- Belly of a spray drone; joins arms, legs, deck and electronics. 100 a year.
- Datum: centreline, x right, y forward, z up from the deck's underside; mm.
- Arm roots: Ø24 spigots, 19–43 inboard of (±120, 137, −17) and (±96, −152, −17), aimed 32° forward and 35° back of square; two M3 screws each from below, 25 and 37 inboard, their heads swung about the arm toward the nose, 8° in front and 22° at the rear.
- Leg sockets: Ø26 x 21, shoulders at (±84, 0, −45), leaning 25° inward; a Ø4 x 40 pin crosses each, 10 deep.
- Screws from below: deck (±58, −88), (±58, −28), (±14, −118); nose (±58, 42), (±23, 101). Over each, a Ø8 foot on the deck comes down to z −7. A 3 mm foam gasket between rim and deck is squeezed to 2.
- Lance hoop: outside x ±70, y 17–39; 2.9 tapping screws from each side at y 22.5 and 33.5, z −12.
- Underneath, z −39: hose anchor (0, 2), (0, 36); payload bracket (±8, 83); cameras (±24, −100); ranger (0, −68); beacon (0, −102), 11 lower; M8 sockets (±18, 70).
- Inside: 100 x 100 power board, underside centred on (0, 12, −29.5), 2.9 tapping screws (±40, −32), (±22, 56); radios (±27, −70).
- Loads: 45 N up, 288 beyond front hinges, 256 beyond rear; hose 27 N down.
- Water jets.

Sockets at six different angles, bosses and a thin tub in one piece suit nylon powder printing, and 100 a year doesn't justify a mould with that many slides. PA12 with 2.5 mm walls keeps it light.

The arms decide the structure. A front rotor's 45 N acts 374 mm from the root of its stub, which is 17 N m. The opposite arm brings the same moment, so I join left to right through closed boxes at nose and tail; an open tub would twist. The stubs are hollow, which lets the arm leads through.

Each leg socket stands in a flared boss, and two 4 mm ribs across the tub tie the bosses together. Bonded sockets have 0.3 mm of play on the diameter for glue. Board and bracket screws cut their own threads in solid pillars. Three 5 mm holes in the floor take drain valves, because some water will get in.

The model, in build123d:

```python
"""Frame. The belly tub, which carries arms, legs and the power board."""

import math
from collections import namedtuple
from build123d import *

X, Y, Z = Vector(1, 0, 0), Vector(0, 1, 0), Vector(0, 0, 1)
SIDES = (1, -1)  # right, left; the nose points to +y
ADD, CUT, KEEP = Mode.ADD, Mode.SUBTRACT, Mode.INTERSECT


def both(*spots):
    return [(side * x, *rest) for x, *rest in spots for side in SIDES]


def sin(degrees):
    return math.sin(math.radians(degrees))


def cos(degrees):
    return math.cos(math.radians(degrees))


GLUE = 0.3  # play of a bonded socket, on the diameter
PILOT = {2.2: 1.7, 2.9: 2.3}  # holes for tapping screws in nylon


def fit(d):
    """The radius of a socket that something of diameter d is bonded into."""
    return (d + GLUE) / 2


BODY_Z, BELLY, WALL = 287, -39, 2.5
SEAL = 2
NOSE_CUT, TAIL_CUT, CORNER = 42, 12, 10
FRAME_ROWS = [(BELLY, -112, 96, 46), (-32, -124, 107, 59), (-18, -130, 113, 67), (-SEAL, -128, 113, 68)]
DECK = 3
DECK_HALF = 70
DECK_SCREWS, SHELL_SCREWS, DECK_PAD, DECK_SEAT = both((58, -88), (58, -28), (14, -118)), both((58, 42), (23, 101)), -7, -10.5
HOOP_Y = (17, 39)
HOOP_IN = 70.2
HOOP_SCREWS = [(22.5, -12), (33.5, -12)]
ANCHOR_Y = 19
ANCHOR_SCREWS = 17
BRACKET_SCREWS = both((8, 83))
RECEIVER_AT = (27, -70)
RADIO_AT = (-27, -70)
FLOOR = BELLY + WALL
PLINTH = 3
TUB_ROOM = [(70, -91), (30, -109), (-30, -109), (-70, -91), (-70, 56), (-28, 78.5), (28, 78.5), (70, 56)]
BOX_ROOMS, BOX_ROOF, STUB_ROOT, STUB_HOLLOW = [((-17, 17), (81.5, 109)), ((-9, 9), (-126, -112))], -6, 26, (16, 10)
TUB_RIBS, LEG_FLARE = (-16, 16), [(254, -15.8, 15.8, 15.8, 15.5), (283, -36, -3, 40, 12)]
DRAINS, DRAIN_D, DECK_WINDOWS = [(0, -32), (20, 0), (0, 55)], 5, [((33, 52), (44, 68)), ((-52, -33), (44, 68)), ((-12, 12), (91, 105))]
Board = namedtuple("Board", "size radius holes hole ports")
POWER = Board((100, 100), 4, both((40, -44), (22, 44)), 3.2, {
    "pack right": (40, 42), "pack left": (-40, 42), "flight": (0, 42), "accessory": (42, 4), "vision": (-42, 4),
    "front right": (39, 24), "front left": (-39, 24), "rear right": (27, -42), "rear left": (-27, -42),
    "front right signal": (24, 24), "front left signal": (-24, 24), "rear right signal": (10, -44), "rear left signal": (-10, -44)})
POWER_AT = (0, 12, -29.5)
Arm = namedtuple("Arm", "name side front hinge heading length stub roll hand blades")
ARM_Z = 270
FRONT, REAR = ((120, 137), 32, 288, 86, -8), ((96, -152), -35, 256, 64, 22)
ARMS = [Arm("front right", 1, True, *FRONT, 1, (46, 246)), Arm("front left", -1, True, *FRONT, -1, (117, 280)),
        Arm("rear right", 1, False, *REAR, -1, (158, 344)), Arm("rear left", -1, False, *REAR, 1, (148, 360))]
LUG_R = 4.5
ROOT_SCREWS = (-25, -37)
ROOT = ([(11.5, -43), (12, -42.5), (12, -19), (16.5, -19), (16.5, -16), (14.97, -16), (14.97, LUG_R)],
        [(7, -43), (7, -12), (4.25, -10.35), (4.25, LUG_R)])
SKID_X = 191
SKID_Z = 13
LEG_SPLAY = 25
LEG_PIN = (4, 40, 263)


def seat(at, out, across=None):
    """A place whose z points out of the face that something sits on."""
    return Plane(at, x_dir=across, z_dir=out).location


def point(place, x=0, y=0, z=0):
    return (place * Pos(x, y, z)).position


def way(place, x=0, y=0, z=0):
    return point(place, x, y, z) - place.position


BODY = Pos(0, 0, BODY_Z)


def heading(arm):
    return arm.heading if arm.side > 0 else 180 - arm.heading


def arm_tip(arm):
    """On the rotor's axis, with x pointing out along the arm."""
    return Pos(arm.side * arm.hinge[0], arm.hinge[1], ARM_Z) * Rot(0, 0, heading(arm)) * Pos(arm.length, 0, 0)


def hinge(arm):
    """z out along the arm, y toward the side that it folds to, x along the pin."""
    along = way(arm_tip(arm), x=1)
    aside = Z.cross(along) * arm.side * (-1 if arm.front else 1) * cos(arm.roll) + Z * sin(arm.roll)
    return seat(point(arm_tip(arm), x=-arm.length), along, aside.cross(along))


def stub(arm):
    """The frame's stub stays level while the hinge in it leans."""
    place = hinge(arm)
    return BODY.inverse() * place * Rot(0, 0, math.degrees(math.atan(way(place, y=1).Z / way(place, x=1).Z)))


def downward(arm):
    """The way along the hinge's pin that points down."""
    return -math.copysign(1, way(hinge(arm), x=1).Z)


def root_screws(arm):
    return [hinge(arm) * seat((15 * downward(arm), 0, z), X * downward(arm)) for z in ROOT_SCREWS]


def skid(side):
    return Pos(side * SKID_X, 0, SKID_Z) * Rot(0, 0, 90 - 90 * side)


def leg(side):
    return skid(side) * Rot(0, -LEG_SPLAY, 0)


LEG_PIN_AT = seat((0, -LEG_PIN[1] / 2, LEG_PIN[2]), Y)
BELLY_CAMERAS = [seat((x, y, BELLY + 1), -Z) for x, y in both((24, -100))]
BELLY_RANGER, BELLY_BEACON = seat((0, -68, BELLY + 1), -Z, X), seat((0, -102, BELLY - 11), -Z)
BELLY_SOCKETS = [seat((x, y, BELLY), -Z) for x, y in both((18, 70))]


def block(xs, ys, zs, radius=0, mode=ADD, on=Location()):
    with BuildSketch(Plane(on).offset(min(zs))) as sketch, Locations((sum(xs) / 2, sum(ys) / 2)):
        size = abs(xs[1] - xs[0]), abs(ys[1] - ys[0])
        RectangleRounded(*size, radius) if radius else Rectangle(*size)
    extrude(sketch.sketch, abs(zs[1] - zs[0]), mode=mode)


def peg(d, zs, spots=((0, 0),), mode=ADD, on=Location()):
    with BuildSketch(Plane(on).offset(min(zs))) as sketch, Locations(*[tuple(s) for s in spots]):
        Circle(d / 2)
    extrude(sketch.sketch, abs(zs[1] - zs[0]), mode=mode)


def bore(d, zs, spots=((0, 0),), on=Location()):
    peg(d, zs, spots, CUT, on)


def slab(corners, zs, radius=0, mode=ADD, on=Location()):
    with BuildSketch(Plane(on).offset(min(zs))) as sketch:
        Polygon(*corners, align=None)
        if radius:
            fillet(sketch.vertices(), radius)
    extrude(sketch.sketch, abs(zs[1] - zs[0]), dir=way(on, z=1), mode=mode)


def spin(outer, inner=None, mode=ADD, on=Location()):
    inner = inner or [(0, outer[0][1]), (0, outer[-1][1])]
    with BuildSketch(Plane(on * Rot(90, 0, 0))) as sketch:
        Polygon(*outer, *inner[::-1], align=None)
    revolve(sketch.sketch, Axis(on), mode=mode)


SIDEWAYS, FORWARD = seat((0, 0, 0), X, Y), seat((0, 0, 0), -Y, X)  # sketches in (y, z) along +x, and in (x, z) along -y


def plan(tail, nose, half, inset=0):
    """The body's outline from above, with cut corners."""
    tail, nose, half = tail + inset, nose - inset, half - inset
    back, front = TAIL_CUT - 0.6 * inset, NOSE_CUT - 0.67 * inset
    right = [(half - back, tail), (half, tail + back), (half, nose - front), (half - 0.75 * front, nose)]
    with BuildSketch() as sketch:
        Polygon(*right, *[(-x, y) for x, y in right[::-1]], align=None)
        fillet(sketch.vertices(), CORNER - inset)
    return sketch.sketch


def oblong(x0, x1, half, radius, inset=0):
    with BuildSketch() as sketch, Locations(((x0 + x1) / 2, 0)):
        RectangleRounded(x1 - x0 - 2 * inset, 2 * (half - inset), radius - inset)
    return sketch.sketch


def hull(outline, rows, wall=0, lift=(0, 0), mode=ADD, on=Location()):
    """A loft through rows. With wall it is the room inside, its lowest and highest rows moved up by lift."""
    low, high, sections = rows[0][0], rows[-1][0], []
    for z, *sizes in rows:
        z += lift[0] + (lift[1] - lift[0]) * (z - low) / (high - low)
        sections.append(outline(*sizes, inset=wall).moved(on * Pos(0, 0, z)))
    loft(sections, mode=mode)


def sheet(outline, zs, mode=ADD):
    extrude(outline.moved(Pos(0, 0, zs[0])), zs[1] - zs[0], dir=Z, mode=mode)


def eyes(round_ones, oval_ones):
    """Bosses and bonded seats for cameras, beacons and rangers."""
    for place in round_ones:
        peg(15, (-5, 1.2), on=place)
        spin([(fit(10), -14), (fit(10), 0), (fit(12), 0), (fit(12), 0.6), (6.9, 1.3), (6.9, 5)], mode=CUT, on=place)
    for place in oval_ones:
        block((-12, 12), (-7, 7), (-5, 1.2), 6.9, on=place)
        block((-fit(18), fit(18)), (-fit(8), fit(8)), (-10, 0), 4, CUT, place)
        block((-10.2, 10.2), (-5.2, 5.2), (0, 5), 5.1, CUT, place)


def shifted(spots, by):
    return [(x + by[0], y + by[1]) for x, y in spots]


local, (wide, high), anchors = BODY.inverse(), STUB_HOLLOW, [(0, ANCHOR_Y + s * ANCHOR_SCREWS) for s in SIDES]
with BuildPart() as frame:
    hull(plan, FRAME_ROWS)
    for arm in ARMS:
        hull(oblong, [(-arm.stub, -15, 15, 24, 10), (ROOT[0][2][1], -16, 16, 16.2, 15.5)], on=stub(arm))
        block((-15, 15), (-24, 24), (-arm.stub - STUB_ROOT, -arm.stub), 10, on=stub(arm))
    for side in SIDES:
        peg(32, (253, 283), on=local * leg(side))
        hull(oblong, LEG_FLARE, on=local * leg(side))
        block((side * 60, side * HOOP_IN), HOOP_Y, (-18, DECK_PAD), 1)
        block((side * HOOP_IN, side * 90), (HOOP_Y[0] - 0.5, 50), (-22.5, 0), 0, CUT)
    hull(oblong, [(122, -30, 30, 10, 5), (141, -22, 22, 7, 4)], on=FORWARD * Pos(0, -12, 0))
    block((-14, 14), (-2, 2), (140, 142), 1.9, CUT, FORWARD * Pos(0, -12, 0))
    spin([(13, -13), (9, 1.2)], on=BELLY_BEACON)
    with BuildPart(mode=CUT):
        hull(plan, FRAME_ROWS, WALL, (WALL, 0.1))
        slab(TUB_ROOM, (BELLY, 0), 0, KEEP)
        for x, y in DECK_SCREWS[:4] + SHELL_SCREWS[:2]:
            block((x - math.copysign(4.5, x), math.copysign(76, x)), (y - 4.5, y + 4.5), (BELLY, DECK_PAD), 4, CUT)
        for side in SIDES:
            block((side * 58, side * 70), (DECK_SCREWS[2][1], SHELL_SCREWS[0][1]), (-18, DECK_PAD), 0, CUT)
            bore(32, (253, 280), on=local * leg(side))
        for y in TUB_RIBS:
            slab([(-70, DECK_PAD), (-70, BELLY), (70, BELLY), (70, DECK_PAD), (52, DECK_PAD), (52, -32.5), (-52, -32.5), (-52, DECK_PAD)], (-y - 2, -y + 2), 0, CUT, FORWARD)
        bore(7, (BELLY, POWER_AT[2]), shifted(POWER.holes, POWER_AT))
        bore(8, (BELLY, -30.2), anchors)
        for x, y in (RECEIVER_AT, RADIO_AT):
            block((x - 8, x + 8), (y - 16, y + 16), (BELLY, FLOOR + PLINTH), 2, CUT)
    with BuildPart(mode=CUT):
        for xs, ys in BOX_ROOMS:
            block(xs, ys, (BELLY, BOX_ROOF), 4)
        hull(plan, FRAME_ROWS, WALL + 0.5, (WALL + 0.5, 0), KEEP)
        bore(8, (BELLY, -30.2), BRACKET_SCREWS)
    block(*DECK_WINDOWS[2], (BOX_ROOF, 0), 5, CUT)
    for y in (80, -110.5):
        block((-7, 7), (-29, -10), (-y - 3, -y + 3), 2, CUT, FORWARD)
        block((-3, 3), (FLOOR + 0.5, -26), (-y - 3, -y + 3), 2, CUT, FORWARD)
    sheet(plan(*FRAME_ROWS[-1][1:3], DECK_HALF, inset=-0.5), (-SEAL, DECK), CUT)
    bore(8.8, (DECK_PAD, 0), DECK_SCREWS + SHELL_SCREWS)
    for arm in ARMS:
        hull(oblong, [(-arm.stub - STUB_ROOT - 6, -high, high, wide, 8), (-43.2, -7, 7, 7, 6.9)], mode=CUT, on=stub(arm))
        spin([(fit(24), -43.3), (fit(24), -19.6), (12.7, -19)], mode=CUT, on=local * hinge(arm))
        for place in root_screws(arm):
            bore(3.4, (-4, 0), on=local * place)
            bore(6.4, (0, 14), on=local * place)
    for side in SIDES:
        spin([(13.7, 253), (fit(26), 253.6), (fit(26), 274.5)], mode=CUT, on=local * leg(side))
        bore(LEG_PIN[0] + 0.1, (-25, LEG_PIN[1] + 25), on=local * leg(side) * LEG_PIN_AT)
        bore(PILOT[2.9], (side * 60, side * HOOP_IN), HOOP_SCREWS, SIDEWAYS)
    eyes(BELLY_CAMERAS + [BELLY_BEACON], [BELLY_RANGER])
    bore(10 + GLUE, (-18, 0), on=BELLY_BEACON)
    for place in BELLY_SOCKETS:
        bore(8.3, (-4, 1), on=place)
    bore(DRAIN_D, (BELLY, FLOOR), DRAINS)
    bore(3.2, (DECK_SEAT, DECK_PAD), DECK_SCREWS + SHELL_SCREWS)
    bore(6.2, (BELLY, DECK_SEAT), DECK_SCREWS + SHELL_SCREWS)
    bore(PILOT[2.9], (-38, -20), shifted(POWER.holes, POWER_AT))
    bore(PILOT[2.9], (BELLY, -31.3), anchors + BRACKET_SCREWS)

result = frame.part
```
